Each rotor of a toy quadcopter is driven through one reduction of 7 to 1. This piece is the large wheel, and it also carries the propeller. Heights are from the top face of the bush below it, in mm.

- Pinion: 11 teeth, module 0.3, 20°, profile shift +0.35, axis 13.2 away, teeth from height 0 to 3.4.
- Shaft: 2 mm steel, knurled, pressed in from below up to height 6.0.
- Propeller: slips over from above and seats at height 12.4. It is driven without slip and held down by one 1.4 mm screw on the axis, whose tip reaches height 7.7.
- Torque 5.3 mN·m, at most 7.8; up to 7,000 rpm on a fresh battery; lift up to 0.65 N.
- Room: a round well of radius 12.1, floor at -0.4.
- Cooling air must get down past it to two 3.5 mm holes, 8.3 from the axis.
- Runs dry and in the open. 400,000 a year.

Seven times 11 is 77 teeth. The pinion's shift is there to avoid undercut, so the wheel takes -0.35 and the centres stay at 13.2 mm. At peak torque the tooth force is 7.8 / 11.55 = 0.7 N, so a face 2 mm wide is ample. I choose acetal because it runs dry, and mould it, since at this quantity cut teeth would cost too much.

The web is 1.1 mm with six 3.3 mm holes. They save weight and sweep over the inner part of the two air holes below.

The hub is 4.4 mm across and rises to the propeller's seat. Its lower 5.9 mm is bored 1.95 mm for the press on the knurl. Above the shaft a 1.1 mm pilot takes the screw, which reaches 4.7 mm into it. Two flats, 3.3 mm apart over the top 5.5 mm, turn the propeller, so the screw only holds it down.

The hub also stands 0.4 mm below the teeth, so that it alone can touch the bush.

The model, in build123d:

```python
"""Main gear. The top face of the bush, height 0 in the brief, is at z = 31.6 here."""

import math
from functools import cache
from build123d import *

DRAFT = 1.0
RIB_DRAFT = 0.5
MODULE = 0.3
GEAR_TEETH = 77
SHIFT = 0.35
BACKLASH = 0.08
GEAR_Z, GEAR_WIDTH, GEAR_WEB, GEAR_RIM_R, GEAR_HOLES, GEAR_HOLE, GEAR_HOLE_R = 32.1, 2, 1.1, 9.8, 6, 3.3, 6.2
GEAR_HUB, GEAR_FLATS, HUB_Z, FLATS_Z, HUB_TOP = 4.4, 3.3, 31.7, 38.5, 44
SHAFT_D = 2
SHAFT_Z = 19.6
SHAFT_LENGTH = 18
PROP_PILOT = 1.1


def slope(angle):
    return math.tan(math.radians(angle))


def polar(r, angle):
    return r * math.cos(math.radians(angle)), r * math.sin(math.radians(angle))


def rect(x0, x1, y0, y1):
    (x0, x1), (y0, y1) = sorted((x0, x1)), sorted((y0, y1))
    return [(x0, y0), (x1, y0), (x1, y1), (x0, y1)]


def inset(points, by):
    """An anticlockwise outline with its edges moved in; by: one size, or one for the edge that ends at each point."""
    by = by if isinstance(by, (list, tuple)) else [by] * len(points)
    lines = []
    for (ax, ay), (bx, b_y), d in zip([points[-1], *points], points, by):
        length = math.hypot(bx - ax, b_y - ay)
        nx, ny = (ay - b_y) / length, (bx - ax) / length
        lines.append((nx, ny, nx * ax + ny * ay + d))
    return [((c * e - b * f) / (a * e - b * d), (a * f - c * d) / (a * e - b * d)) for (a, b, c), (d, e, f) in zip(lines, [*lines[1:], lines[0]])]


def stack(levels):
    """A solid with flat facets through outlines at several heights: (z, points)."""
    rings = [[Vector(x, y, z) for x, y in points] for z, points in sorted(levels)]
    sides = [[a[k - 1], a[k], b[k], b[k - 1]] for a, b in zip(rings, rings[1:]) for k in range(len(a))]
    return Solid(Shell([Face(Wire.make_polygon(ring)) for ring in (rings[0][::-1], *sides, rings[-1])])).clean()


def prism(points, z0, z1, draft=DRAFT):
    """The outline at z0, drawn to z1 and narrowing by the draft."""
    return stack([(z0, points), (z1, inset(points, abs(z1 - z0) * slope(draft)))])


def pin(x, y, z0, z1, d, draft=RIB_DRAFT):
    """A round boss or core pin, d across at z0 and narrowing towards z1."""
    base, length = Plane((x, y, z0), x_dir=(1, 0, 0), z_dir=(0, 0, z1 - z0)), abs(z1 - z0)
    return Solid.make_cone(d / 2, d / 2 - length * slope(draft), length, base) if draft else Solid.make_cylinder(d / 2, length, base)


def mouth(x, y, z, way, d, size=0.3):
    """The lead-in of a hole that opens at z towards way (1 up, -1 down)."""
    return pin(x, y, z + 0.1 * way, z - (size + 0.1) * way, d + 2 * size + 0.2, 45)


def turned(points):
    """A solid of revolution about z from (radius, z) points."""
    with BuildPart() as part:
        with BuildSketch(Plane.XZ):
            Polygon(*points, align=None)
        revolve(axis=Axis.Z)
    return part.part


def spur_outline(teeth, shift, addendum=1.0):
    """Involute teeth at 20 degrees, the first on +x."""
    pitch, pressure = MODULE * teeth / 2, math.radians(20)
    base, tip, root = pitch * math.cos(pressure), pitch + MODULE * (addendum + shift), pitch - MODULE * (1.25 - shift)
    thick = MODULE * (math.pi / 2 + 2 * shift * math.tan(pressure)) - BACKLASH / 2

    def flank(r, centre, side):
        roll = math.acos(min(base / r, 1))
        return polar(r, centre + side * math.degrees(thick / (2 * pitch) + math.tan(pressure) - pressure - math.tan(roll) + roll))

    start, edges = max(base, root), []
    for k in range(teeth):
        centre = 360 * k / teeth
        for side in (-1, 1):
            edges.append(Edge.make_three_point_arc(*(flank(r, centre, side) for r in (start, (start + tip) / 2, tip))))
            if start > root:
                edges.append(Edge.make_line(flank(root, centre, side), flank(start, centre, side)))
        edges.append(Edge.make_line(flank(tip, centre, -1), flank(tip, centre, 1)))
        edges.append(Edge.make_line(flank(root, centre, 1), flank(root, centre + 360 / teeth, -1)))
    face = Face(Wire(edges))
    return face if face.normal_at().Z > 0 else -face


def flats(across, z0, z1, draft):
    """The two pieces that flats take off a hub. They key the propeller, so its screw carries no torque."""
    return [prism(rect(-5, 5, s * across / 2, s * 5), z0, z1, draft) for s in (1, -1)]


@cache
def make_main_gear():
    face, sink = GEAR_Z + GEAR_WIDTH, (GEAR_WIDTH - GEAR_WEB) / 2
    with BuildPart() as gear:
        extrude(Pos(0, 0, GEAR_Z) * spur_outline(GEAR_TEETH, -SHIFT), amount=GEAR_WIDTH)
        add([pin(0, 0, face, face - sink, 2 * GEAR_RIM_R, 10), pin(0, 0, GEAR_Z, GEAR_Z + sink, 2 * GEAR_RIM_R, 10)], mode=Mode.SUBTRACT)
        with PolarLocations(GEAR_HOLE_R, GEAR_HOLES):
            add(pin(0, 0, face, GEAR_Z, GEAR_HOLE, DRAFT), mode=Mode.SUBTRACT)
        add(turned([(0, HUB_Z), (GEAR_HUB / 2, HUB_Z), (GEAR_HUB / 2 + 0.05, GEAR_Z + 1), (GEAR_HUB / 2 - 0.05, HUB_TOP - 0.3), (GEAR_HUB / 2 - 0.35, HUB_TOP), (0, HUB_TOP)]))
        add(flats(GEAR_FLATS + 0.05, FLATS_Z, HUB_TOP, -RIB_DRAFT), mode=Mode.SUBTRACT)
        add([pin(0, 0, HUB_Z, SHAFT_Z + SHAFT_LENGTH, SHAFT_D - 0.05, 0), mouth(0, 0, HUB_Z, -1, SHAFT_D - 0.05, 0.2), pin(0, 0, HUB_Z, HUB_TOP, PROP_PILOT, 0)], mode=Mode.SUBTRACT)
    return gear.part


result = make_main_gear()
```
